A clinic cabinet's see-through acrylic window, 6.35 mm thick, hinges along its bottom and is pulled open by hand at either of two places near its sloping top edge. Magnetic catches and braking hinges resist, so one place may have to take a 90 N pull square to the pane. Each grip should also hide what lies behind it, a steel plate 46 × 14 mm or a 10 mm hole, centred 11 mm below the pane's edge and within 6 mm of the grip's middle; holes near the edge could start cracks in the acrylic, the grips are wiped with disinfectant, and 24 are needed a year.

To keep screws out of the acrylic, each grip is held by structural tape, and that calls for a broad, flat leg. The piece is a hook, 105 mm long, laser cut from 1.9 mm aluminium and bent twice.

The flat leg is 42 mm deep and overhangs the pane's edge by 8 mm, so 34 mm of it is taped. That covers the plate or the hole with room to spare.

A 30 mm lip stands out from the pane and ends in a 15 mm return that points down over the leg. Fingers hook from below into a gap of 30 - 2 × 1.9 = 26 mm. The pull acts at the middle of the return, 17 mm above the tape's middle, and tries to peel the tape's upper edge: 90 / (105 × 34) + 90 × 17 / (105 × 34² / 6) = 0.10 MPa there. The tape's hold over years of disinfectant is to be tested.

A plain lip would miss the 90 N pull. Fingers find nothing to hook behind, and a woman's pinch of about 75 N, at a friction of 0.5 on both faces, pulls only 2 × 0.5 × 75 = 75 N, and less in wet gloves. Behind the return, four fingers need no friction, and pull 90 / 4 = 23 N each. Even at the return's edge, 14 mm from the lip, the pull bends the 5052-H32 sheet with only 90 × 14 / (105 × 1.9² / 6) = 20 MPa, an eighth of its yield strength.

Square free corners could scratch a hand or tear a glove, so all four are rounded to 3 mm, and the edges are deburred before coating.

Aluminium keeps weight off the hinges, and it is powder coated.

CAD program (CadQuery, mm):

```python
"""Window grip. Its taped face lies at z = 0 and z points away from the pane; y points up across the pane's top edge, which lies at y = -8."""

import cadquery as cq

SKIN_T = 1.9
SKIN_R = 2.5
GRIP_L = 105
GRIP_H = 42
GRIP_LIP = 30
GRIP_RETURN = 15  # fingers hook behind it
GRIP_CORNER_R = 3

bend_r = SKIN_R + SKIN_T  # outside radius of the bends

part = (
    cq.Workplane("YZ")
    .moveTo(-GRIP_H, 0)
    .lineTo(-bend_r, 0)
    .tangentArcPoint((0, bend_r), relative=False)
    .lineTo(0, GRIP_LIP - bend_r)
    .tangentArcPoint((-bend_r, GRIP_LIP), relative=False)
    .lineTo(-GRIP_RETURN, GRIP_LIP)
    .lineTo(-GRIP_RETURN, GRIP_LIP - SKIN_T)
    .lineTo(-bend_r, GRIP_LIP - SKIN_T)
    .tangentArcPoint((-SKIN_T, GRIP_LIP - bend_r), relative=False)
    .lineTo(-SKIN_T, bend_r)
    .tangentArcPoint((-bend_r, SKIN_T), relative=False)
    .lineTo(-GRIP_H, SKIN_T)
    .close()
    .extrude(GRIP_L / 2, both=True)
)

# the free corners of leg and return
result = part.edges("|Z").filter(lambda e: e.Length() < 2 * SKIN_T).fillet(GRIP_CORNER_R)
```
